This part is the backbone of a small caged quadcopter: it carries four motors, the electronics and the battery, and braces the cage's equator. Datum: its centre, with x and y along the motors.

- Motors at 52.5 mm on ±x and ±y, each with three M2 threads, 2 mm deep, 6.25 mm from its shaft, one pointing outward. A 3.8 mm shaft clip must stay reachable from below.
- Cage: four M2 screws at 98 mm radius. Each clamps a tip in a pocket 4 mm high and 6.8 mm wide, with a round end of 4.4 mm radius.
- Circuit boards above, on M2 screws in a 25.5 mm square, with 1.5 mm of air below them.
- Battery below, 20 mm wide along x, held by a strap 15 × 0.8 mm that loops through this part.
- Worst fall: 5.7 N m of vertical bending in each arm, 19 mm from the centre, and less than half that beyond 69 mm. No permanent bend.
- As light as possible; 20,000 a year.

The cage pockets set a 4 mm plate, and I make the arms 6.5 mm wide to enter them with 0.15 mm a side. The section modulus is 6.5 × 4² / 6 = 17.3 mm³, so 5.7 N m gives 330 MPa. 6061-T6 would yield; 7075-T6 holds to about 500.

It is milled from plate, pockets in the underside first. Beyond 69 mm a channel 4 mm wide and 2.6 mm deep leaves about 8 mm³ of modulus, enough for under half the moment. A 1 mm dish under each motor pad leaves 3 mm, so an M2 × 5 screw just fills the motor's 2 mm thread. Together these pockets save about 5 g.

The 5 mm hole under each shaft gives access to the clip. The board holes are tapped. Two 17 × 2 mm slots take the strap, and a 0.8 mm recess between them lets it lie flush beneath the boards. Outside each slot 6.5 mm of plate remains to carry the arm's moment.

CAD program (build123d, mm):

```python
"""Frame."""

import math
from build123d import *

LUG_AT = 98
ARMS = {"east": 0, "north": 90, "west": 180, "south": 270}
FRAME_T = 4
ARM_W = 6.5
TIP_D = 8.5
CENTRE_W, CENTRE_R, MOTOR_AT, PAD_D, FRAME_BLEND = 32, 3, 52.5, 18.5, 3
M2 = 2
M2_CLEAR = 2.2
SHAFT_CLEAR = 5
SLOT_AT, SLOT_W, SLOT_L = 8.5, 2, 17  # for the battery strap; the 6.5 mm outside each slot carry an arm's moment
CHANNEL_FROM, CHANNEL_TO, CHANNEL_W, CHANNEL_DEPTH, DISH_D, DISH_DEPTH = 69, 93, 4, 2.6, 16.6, 1
FRAME_TOP = FRAME_T / 2
MOTOR_HOLES_R = 6.25
STACK_PITCH = 25.5
STACK_HOLES = [(x * STACK_PITCH / 2, y * STACK_PITCH / 2) for x, y in ((1, 1), (-1, 1), (-1, -1), (1, -1))]
STRAP_T = 0.8
ON_Z = (Align.CENTER, Align.CENTER, Align.MIN)


def polar(r, angle, z=0):
    return Vector(r * math.cos(math.radians(angle)), r * math.sin(math.radians(angle)), z)


def spots(r, angles, z=0):
    """Places on a circle, each with its x axis pointing outward."""
    return [Location(polar(r, a, z), a) for a in angles]


def arm_outline(play=0):
    """An arm along +x, with the round tip that lies in a lug."""
    with BuildSketch() as arm:
        Rectangle(LUG_AT, ARM_W + 2 * play, align=(Align.MIN, Align.CENTER))
        with Locations((LUG_AT, 0)):
            Circle(TIP_D / 2 + play)
    return arm.sketch


def frame_outline():
    with BuildSketch() as cross:
        RectangleRounded(CENTRE_W, CENTRE_W, CENTRE_R)
        with Locations(*[Rot(0, 0, a) for a in ARMS.values()]):
            add(arm_outline())
        with Locations(*spots(MOTOR_AT, ARMS.values())):
            Circle(PAD_D / 2)
        flanks = [v for v in cross.vertices() if abs(min(abs(v.X), abs(v.Y)) - ARM_W / 2) < 0.01]
        fillet([v for v in flanks if Vector(v).length < MOTOR_AT + PAD_D], FRAME_BLEND)
        fillet([v for v in cross.vertices() if abs(min(abs(v.X), abs(v.Y)) - ARM_W / 2) < 0.01 and Vector(v).length > LUG_AT - TIP_D], 1.5)
    return cross.sketch


def motor_holes():
    return [tuple(polar(MOTOR_AT, a) + polar(MOTOR_HOLES_R, a + b))[:2] for a in ARMS.values() for b in (0, 120, 240)]


with BuildPart() as frame:
    extrude(frame_outline(), amount=FRAME_TOP, both=True)
    with Locations(*motor_holes(), *spots(LUG_AT, ARMS.values())):
        Hole(M2_CLEAR / 2)
    with Locations(*STACK_HOLES):  # tapped
        Hole(M2 / 2)
    with Locations(*spots(MOTOR_AT, ARMS.values())):
        Hole(SHAFT_CLEAR / 2)
    with BuildSketch():  # the strap's slots
        with Locations((SLOT_AT, 0), (-SLOT_AT, 0)):
            SlotOverall(SLOT_L, SLOT_W, rotation=90)
    extrude(amount=FRAME_TOP, both=True, mode=Mode.SUBTRACT)
    with BuildSketch(Plane.XY.offset(FRAME_TOP)):  # the strap lies flush under the boards
        RectangleRounded(2 * SLOT_AT + SLOT_W, SLOT_L, SLOT_W / 2)
    extrude(amount=-STRAP_T, mode=Mode.SUBTRACT)
    with BuildSketch(Plane.XY.offset(-FRAME_TOP)):
        with Locations(*spots((CHANNEL_FROM + CHANNEL_TO) / 2, ARMS.values())):
            SlotOverall(CHANNEL_TO - CHANNEL_FROM, CHANNEL_W)
    extrude(amount=CHANNEL_DEPTH, mode=Mode.SUBTRACT)
    with Locations(*spots(MOTOR_AT, ARMS.values(), -FRAME_TOP)):
        Cylinder(DISH_D / 2, DISH_DEPTH, align=ON_Z, mode=Mode.SUBTRACT)

result = frame.part
```
